Please design the door that closes the battery bay under a toy robot. Datum: the bay's centre, on the lower face of the battery box; y points back, z up.

- The opening in the base is 34.4 mm square, with a slot 9.4 mm wide running back to y 23.7.
- In front, the base's floor ends at y -17.2 with its top at z 0.4. There is 3 mm of free space beyond that edge, and the box has notches 4.6 mm wide and 3.1 mm high at x ±13.
- An M2.5 insert sits at y 19.9, from z 3.2 up. Its screw is 8 mm long, threaded over the last 3 mm, with a 1.8 mm waist.
- The door carries two contact strips, 22 by 7 by 0.3 mm, at y ±7.4. Each has two 1.5 mm holes, 3 mm apart.

Four cells press down with up to 4.1 N each. Toy rules demand a tool to open it and a screw that cannot get lost. We need 100,000 a year.

The door must carry 16.4 N, open only with a tool and keep its screw. It is moulded in ABS as a plate 34 mm square and 1.7 mm thick, with 0.2 mm of play all round.

Two hooks at the front, each 4 mm wide, reach 2.2 mm over the base's floor, so one screw is enough. The hooks take about half the load, 4.3 N each. On an upright 1.3 mm thick that gives under 10 MPa, far below what ABS bears. The hook's underside rises toward its tip, so the door can be tilted in.

A tongue at the rear carries an eye tapped M2.5. The screw is wound through it once and then hangs by its waist, which is longer than the eye is deep.

Four studs of 1.4 mm pass through the contact strips. Their heads are formed over the metal afterwards, which saves four screws.

The model, in build123d:

```python
"""Battery door. Its eye is tapped: the screw is wound through it once, and then hangs there by its waist.

The origin is on the ground under the robot; the brief's datum lies at y 4.5, z 12.9.
The door is drawn finished. For the mould, staked is False and eye is 2.05, the hole for tapping M2.5.
"""

from math import acos, copysign, cos, radians, tan
from build123d import *

DRAFT = 1.0
LEAD_IN = 0.3  # chamfer at the mouth of a small bore
CELL_PITCH = 14.8
BAY_Y, BAY_HALF, BAY_LOW, BAY_ROOF = 4.5, 17, 12.9, 66.8
DOOR_SCREW_Y = 24.4
DOOR_HOOK_X = 13
DOOR_LOW, DOOR_TOP = 11.1, 12.8
DOOR_SCREW = dict(d=2.5, pitch=0.45, length=8, head=5, high=2.1, waist=1.8, thread=3)  # captive screw M2.5 x 8
DOOR_BOSS = 7
CONTACT_T = 0.3
STAKE_X = 1.5
STAKE_D = 1.5


def lean(height, angle=DRAFT):
    return abs(height) * tan(radians(angle))


def level(axis, h):
    """The sketch plane square to an axis: (y, z) along x, (x, z) along y, (x, y) along z."""
    return {"x": Plane.YZ.offset(h), "y": Plane.XZ.offset(-h), "z": Plane.XY.offset(h)}[axis]


def outline(corners, inset=0):
    """A polygon of (u, v, corner radius), drawn in by inset."""
    points = [Vector(u, v) for u, v, _ in corners]
    turn = copysign(1, sum(a.cross(b).Z for a, b in zip(points, points[1:] + points[:1])))
    bends = []
    for k, (point, (_, _, r)) in enumerate(zip(points, corners)):
        a, b = (point - points[k - 1]).normalized(), (points[(k + 1) % len(points)] - point).normalized()
        point += Vector(-a.Y - b.Y, a.X + b.X) * (turn * inset / (1 + a.dot(b)))
        r = r and max(r - inset * copysign(1, turn * a.cross(b).Z), 0.3)
        half = acos(a.dot(b)) / 2
        bends.append((point - a * r * tan(half), r and point + (b - a).normalized() * r * (1 / cos(half) - 1), point + b * r * tan(half)))
    edges = []
    for (start, middle, end), following in zip(bends, bends[1:] + bends[:1]):
        if start != end:
            edges.append(Edge.make_three_point_arc(start, middle, end))
        edges.append(Edge.make_line(end, following[0]))
    return Face(Wire(edges))


def slab(corners, axis, h0, h1):
    return Solid.extrude(level(axis, h0) * outline(corners), level(axis, h1).origin - level(axis, h0).origin)


def rod(axis, at, h0, h1, d, angle=0):
    """A cylinder from h0 to h1; with an angle it has its diameter at h1 and widens toward h0."""
    start, end = level(axis, h0).from_local_coords(at), level(axis, h1).from_local_coords(at)
    plane = Plane(start, z_dir=end - start)
    if angle:
        return Solid.make_cone(d / 2 + copysign(lean(h1 - h0, angle), angle), d / 2, abs(h1 - h0), plane)
    return Solid.make_cylinder(d / 2, abs(h1 - h0), plane)


def turned(profile, axis="z", at=(0, 0)):
    """A profile of (radius, height, corner radius) revolved about an axis."""
    origin, way = level(axis, 0).from_local_coords(at), Vector(*(float(axis == k) for k in "xyz"))
    across = Vector(0, 0, 1) if axis != "z" else Vector(1, 0, 0)
    return Solid.revolve(Plane(origin, across, across.cross(way)) * outline([(*p, 0)[:3] for p in profile]), 360, Axis(origin, way))


def cut(*shapes):
    add(shapes, mode=Mode.SUBTRACT)


def grow(*shapes, within=None):
    """Adds bosses and ribs, each trimmed to a skin if one is given."""
    add([shape & within if within else shape for shape in shapes])


def eased_bore(at, mouth, end, d):
    """A hole along z with a lead-in at its mouth."""
    r, way = d / 2, copysign(LEAD_IN, end - mouth)
    return turned([(0, mouth), (r + LEAD_IN, mouth), (r, mouth + way), (r, end), (0, end)], "z", at)


CONTACT_SEATS = {  # where the bay's contact strips lie; the door carries the first two
    "door": [Location((0, BAY_Y - CELL_PITCH / 2, DOOR_TOP)), Location((0, BAY_Y + CELL_PITCH / 2, DOOR_TOP), (0, 0, 180))],
    "roof": [Location((CELL_PITCH / 2, BAY_Y, BAY_ROOF), (180, 0, -90))],
    "terminals": [Location((0, BAY_Y + t * CELL_PITCH / 2, BAY_ROOF), (180, 0, 180)) for t in (-1, 1)],  # minus, plus
}


def stake(staked):
    """A stud that holds a contact: as moulded, or with its head formed."""
    r, head_r, head_h = STAKE_D / 2 - 0.05, 1.15, 0.6
    if staked:
        return turned([(0, -0.5), (r, -0.5), (r, CONTACT_T), (head_r, CONTACT_T), (head_r, CONTACT_T + head_h), (0, CONTACT_T + head_h)])
    return rod("z", (0, 0), -0.5, CONTACT_T + head_h * (head_r / r) ** 2, 2 * r)


def stakes(seats, staked, places=(-STAKE_X, STAKE_X)):
    return [seat * Pos(x, 0, 0) * stake(staked) for seat in seats for x in places]


def door_hooks():
    front = BAY_Y - BAY_HALF
    hook = [(front + y, DOOR_TOP + z, 0) for y, z in ((1.3, -1), (1.3, 2.1), (-2.4, 2.1), (-2.4, 0.95), (-1.6, 0.6), (0, 0.6), (0, -1))]
    return [slab(hook, "x", s * DOOR_HOOK_X - 2, s * DOOR_HOOK_X + 2) for s in (1, -1)]


staked = True
eye = DOOR_SCREW["d"]

with BuildPart() as part:
    with BuildSketch(Plane.XY.offset(DOOR_LOW)):
        with Locations((0, BAY_Y)):
            RectangleRounded(2 * BAY_HALF, 2 * BAY_HALF, 0.8)
        with Locations((0, DOOR_SCREW_Y - 1)):
            RectangleRounded(9, DOOR_BOSS + 2.2, 1.5)
    extrude(amount=DOOR_TOP - DOOR_LOW)
    grow(rod("z", (0, DOOR_SCREW_Y), DOOR_TOP, BAY_LOW, DOOR_BOSS - 1))
    cut(eased_bore((0, DOOR_SCREW_Y), DOOR_LOW, BAY_LOW, eye))
    grow(*door_hooks(), *stakes(CONTACT_SEATS["door"], staked))

result = part.part
```
